A silver ball head, fixed under a toy robot's clear dome, which also has to carry that dome. Datum: dome axis at x = y = 0, heights z above the floor; x forward, mm.
- Dome: inside 93.4 across at z 215.5, with a half-ellipsoid 54.2 high above. Its skirt stands at z 188, but only forward of x 31. Its rear tab, 10 wide, stands at z 248.3, x -37 to -38. A hand may press the crown with 100 N.
- Body: ledges at z 186 inside a 98.6 bore in front; notches behind grip z 186 to 188.15.
- Screw posts end at (29, ±35.5, 179); 2.2 x 8 screws are driven forward.
- Eye: a conical cup cemented in a seat 49.4 across at (29.5, 0, 223), tilted up 10° and opening 11° a side.
- Yearly need: 30,000.

The dome's load must reach the body without the dome pressing on the visible crown. A 2 mm flange, 98 mm across, lies between the dome's skirt and the body's ledges, and a small ledge at z 248.3 holds up the rear tab.

Above the flange the head is a 2.2 mm ABS shell, moulded and then sprayed silver. It is 87 mm across with a 52 mm high crown, which leaves 1.2 mm under the dome at the top and about 3 mm at the sides.

The shell is drawn upward, and a level slide forms the eye's seat. Since the seat opens at 11° and tilts by 10°, the slide still has 1° of draft at its tightest side.

Two lugs, 2 mm thick, hang in front of the screw heads. Their slots are open at the bottom, so they need no slides. Shallow grooves round the crown and down each side draw the panel lines.

The part in build123d (millimetres):

```python
"""Head."""

from math import cos, radians, sin, sqrt, tan
from build123d import *

DRAFT = 0.7
HOOD_REACH = 38.1  # rear end of the opening for the dome
HEAD_LUG = (29, 35.5, 179)
LUG_T = 2
LUG_W = 9
REAR_TAB_Z = 248.3
REAR_TAB_W = 10
HEAD_R, HEAD_H, HEAD_X, HEAD_Z, HEAD_T = 43.5, 52, -1.5, 216.5, 2.2
FLANGE_R, FLANGE_Z, FLANGE_T = 49, 186, 2
CROWN_Z, SIDE_GROOVE, GROOVE_W, GROOVE_DEEP = 263.5, 76, 1, 0.45
EYE_AT, EYE_TILT, EYE_R, EYE_TAPER = (29.5, 0, 223), 10, 24.7, 11  # the seat flares so that a level slide forms it
EYE_ROUND = 0.5
SMALL = (2.2, 8, 4.2, 1.83, 1.75, 2.5, 4.6)
UP = (0, 0, 1)
EYE = Plane(EYE_AT, x_dir=(0, 1, 0), z_dir=(cos(radians(EYE_TILT)), 0, sin(radians(EYE_TILT))))
SIDES = (1, -1)  # left, right


def block(x0, x1, y0, y1, z0, z1):
    return Solid.make_box(abs(x1 - x0), abs(y1 - y0), abs(z1 - z0), Plane((min(x0, x1), min(y0, y1), min(z0, z1))))


def turned(profile, at=(0, 0, 0), way=UP):
    """A profile of (radius, height) revolved about way."""
    face = Face(Wire.make_polygon([(r, 0, h) for r, h in profile]))
    return Solid.revolve(face, 360, Axis.Z).moved(Plane(at, z_dir=way).location)


def egg(radius, height, centre, foot, lean=DRAFT):
    """Half an ellipsoid on a skirt with draft, as a solid."""
    with BuildPart() as solid:
        with BuildSketch(Plane.XZ):
            with BuildLine():
                EllipticalCenterArc((0, centre), radius, height, start_angle=0, arc_size=90)
                Polyline((0, centre + height), (0, foot), (radius + (centre - foot) * tan(radians(lean)), foot), (radius, centre))
            make_face()
        revolve(axis=Axis.Z)
    return solid.part


def eye_cone(grow=0, back=4, front=20):
    """The eye's tapered seat, in the eye's own axes."""
    slope = tan(radians(EYE_TAPER))
    return turned([(0, -back), (EYE_R + grow - back * slope, -back), (EYE_R + grow + front * slope, front), (0, front)])


def head_egg(inset, foot=FLANGE_Z - 1):
    return egg(HEAD_R - inset, HEAD_H - inset, HEAD_Z, foot).moved(Pos(HEAD_X, 0))


crown = HEAD_R * sqrt(1 - ((CROWN_Z - HEAD_Z) / HEAD_H) ** 2)
with BuildPart() as head:
    add(head_egg(0, FLANGE_Z))
    add(eye_cone().moved(EYE.location), mode=Mode.SUBTRACT)
    fillet(head.edges(Select.LAST).filter_by(GeomType.BSPLINE).filter_by(lambda edge: edge.center().X > 0), EYE_ROUND)
    ring = [(crown - 0.5, CROWN_Z - 0.45), (crown + 0.4, CROWN_Z - 0.7), (crown + 0.7, CROWN_Z + 2), (crown - 0.6, CROWN_Z + 2)]
    add(turned(ring, (HEAD_X, 0, 0)), mode=Mode.SUBTRACT)  # panel lines: round the crown, and down each side
    line = block(crown, 60, -GROOVE_W / 2, GROOVE_W / 2, HEAD_Z - 12, CROWN_Z + 1)
    add([line.rotate(Axis.Z, side * SIDE_GROOVE).moved(Pos(HEAD_X, 0)) - head_egg(GROOVE_DEEP) for side in SIDES], mode=Mode.SUBTRACT)
    with BuildSketch(Plane.XY.offset(FLANGE_Z)):  # flange
        Circle(FLANGE_R)
    extrude(amount=FLANGE_T)
    with BuildSketch(Plane.XY.offset(REAR_TAB_Z)):  # ledge on which the dome's rear tab stands
        with Locations((-HOOD_REACH, 0)):
            Rectangle(4, REAR_TAB_W + 1, align=(Align.MIN, Align.CENTER))
    extrude(amount=-6, taper=-DRAFT)
    add(head_egg(HEAD_T), mode=Mode.SUBTRACT)
    x, y, z = HEAD_LUG
    with BuildSketch(Plane.XY.offset(FLANGE_Z)):  # forked lugs for its screws
        with Locations(*[(x - LUG_T / 2, side * y) for side in SIDES]):
            Rectangle(LUG_T + 0.1, LUG_W - 2)
    extrude(amount=z - 3 - FLANGE_Z, taper=0.5)
    with BuildSketch(Plane.YZ.offset(x + 1)):
        with Locations(*[(side * y, z - 5) for side in SIDES]):
            SlotCenterToCenter(10, SMALL[5], rotation=90)
    extrude(amount=-LUG_T - 2, mode=Mode.SUBTRACT)

result = head.part
```
